Slung loads of up to 3 kg hang under a small aircraft from this part, and in a full-power climb they pull with about 90 N. It bolts to the flat front of a clamp, 33 mm wide, by two M4 screws 13 mm apart on a level line; the clamp's face reaches 4.3 mm below that line, and the rail that it grips runs forward over the hanger, 5 mm above the line. The ground is 188.6 mm below the same line when the aircraft stands, and the load point must stay at least 100 mm above ground. The sling is a cord of up to 4 mm. A small sensor also needs two M3 screws, 11 mm apart and 29 mm below the M4 line. The part is used outdoors, and 200 are made a year.

One flat piece can reach from the clamp to the load point, so the hanger is laser-cut from 2.28 mm 5052-H32 sheet, an alloy that bends without cracking, with one fold. It is then anodised.

The head is 24 mm wide for the two M4 holes and the sensor's pair. The eye is a slot 4.5 mm wide and 7 high, 65 mm below the screws, which leaves 120 mm to the ground. Rims left sharp by the laser would chafe the cord and could drop the load, so they are rounded to 0.5 mm on both faces before the part is anodised. The lower part ends at 79 mm, and a forward lip 10.5 mm deep stiffens it beside the eye.

A 6 mm gap separates the lip from the head, so the fold does not tear into it. There the sheet narrows to 11.5 mm. The load runs 2.75 mm off the neck's middle: 90/(11.5 × 2.28) + 90 × 2.75/(2.28 × 11.5²/6) = 8 MPa. A load that swings fore and aft bends this neck much harder. At 30° the full pull puts 45 N across the sheet, 27.5 mm below the head: 45 × 27.5/(11.5 × 2.28²/6) = 124 MPa, and the sheet may yield at about 160 MPa. This is why the lower part's plain edge runs straight down from the head's: set 3.5 mm further in, it would leave a neck of 8 mm, which would bear 179 MPa. The head bears the most, at the clamp's lower edge, 64.2 mm above the load: 45 × 64.2/(24 × 2.28²/6) = 139 MPa. A swinging load is still to be tested.

The part in OpenSCAD (millimetres):

```openscad
// Cargo hanger. A plain bent plate with an eye for a sling and two screws for a sensor.

$fn = 96;
eps = 0.01;

M3_CLEAR = 3.2;
M4_CLEAR = 4.5;

HANGER_T = 2.28;
HANGER_HEAD = 24;
HANGER_W = 20.5;
HANGER_NECK = 41;
HANGER_L = 79;
HANGER_LIP = 10.5;
HANGER_HOLES = [-6.5, 6.5];
SENSOR_HOLES = [[-5.5, -29], [5.5, -29]];
HANGER_EYE = [3.5, -65];
EYE_L = 7;
EYE_W = 4.5;
HANGER_NOTCH = 6;
HANGER_BEND_R = 2.5;
HANGER_RIM_R = 0.5;                     // on the eye's rims, to spare the cord

// The lower part runs from the head's edge to the lip's outer face, at x = edge
edge = HANGER_HEAD / 2 - HANGER_W;
notch = -HANGER_NECK - HANGER_NOTCH;
bend = HANGER_BEND_R + HANGER_T;

function xy(corner) = [corner[0], corner[1]];
function direction(a, b) = (b - a) / norm(b - a);

// Points of an arc in the right-angled corner p, between the directions u and v of its sides
function corner_arc(p, u, v, r, steps = 24) =
    [for (i = [0:steps]) let (a = 90 * i / steps)
        p + r * (u + v) - r * (v * cos(a) + u * sin(a))];

// A flat shape with square corners, through (x, y) or (x, y, radius)
module outline(corners) {
    n = len(corners);
    polygon([for (i = [0:n - 1])
        let (p = xy(corners[i]),
             u = direction(p, xy(corners[(i + n - 1) % n])),
             v = direction(p, xy(corners[(i + 1) % n])))
        each len(corners[i]) == 3 ? corner_arc(p, u, v, corners[i][2]) : [p]]);
}

// The hanger's flat, with its lower part running out to x = left; y = 0 passes through its two screws.
module hanger_plan(left) {
    head = HANGER_HEAD / 2;
    difference() {
        outline([[-head, 4.5, 2], [-head, -HANGER_NECK, 2], [0.5, -HANGER_NECK, 1],
                 [0.5, notch, 4], [left, notch], [left, -HANGER_L],
                 [head, -HANGER_L, 1], [head, 4.5, 2]]);
        for (x = HANGER_HOLES)
            translate([x, 0]) circle(d = M4_CLEAR);
        for (p = SENSOR_HOLES)
            translate(p) circle(d = M3_CLEAR);
    }
}

// Half the eye's section through the sheet, flared at both faces
module eye_profile() {
    r = EYE_W / 2;
    rim = HANGER_RIM_R;
    steps = 12;
    polygon(concat(
        [[0, -eps], [r + rim, -eps]],
        [for (i = [0:steps]) let (a = 90 * i / steps)
            [r + rim - rim * sin(a), rim - rim * cos(a)]],
        [for (i = [0:steps]) let (a = 90 * i / steps)
            [r + rim - rim * cos(a), HANGER_T - rim + rim * sin(a)]],
        [[r + rim, HANGER_T + eps], [0, HANGER_T + eps]]));
}

module eye() {
    straight = EYE_L - EYE_W;
    for (side = [-1, 1])
        translate([0, side * straight / 2, 0])
            rotate_extrude() eye_profile();
    rotate([90, 0, 0])
        linear_extrude(straight, center = true) {
            eye_profile();
            mirror([1, 0]) eye_profile();
        }
}

module lip() {
    translate([0, 0, -HANGER_L])
        linear_extrude(HANGER_L + notch)
            outline([[edge + bend + eps, 0], [edge + bend + eps, -HANGER_T],
                     [edge + HANGER_T, -HANGER_T, HANGER_BEND_R],
                     [edge + HANGER_T, -HANGER_LIP],
                     [edge, -HANGER_LIP], [edge, 0, bend]]);
}

module hanger() {
    rotate([90, 0, 0])
        difference() {
            linear_extrude(HANGER_T) hanger_plan(edge + bend);
            translate(HANGER_EYE) eye();
        }
    lip();
}

hanger();
```
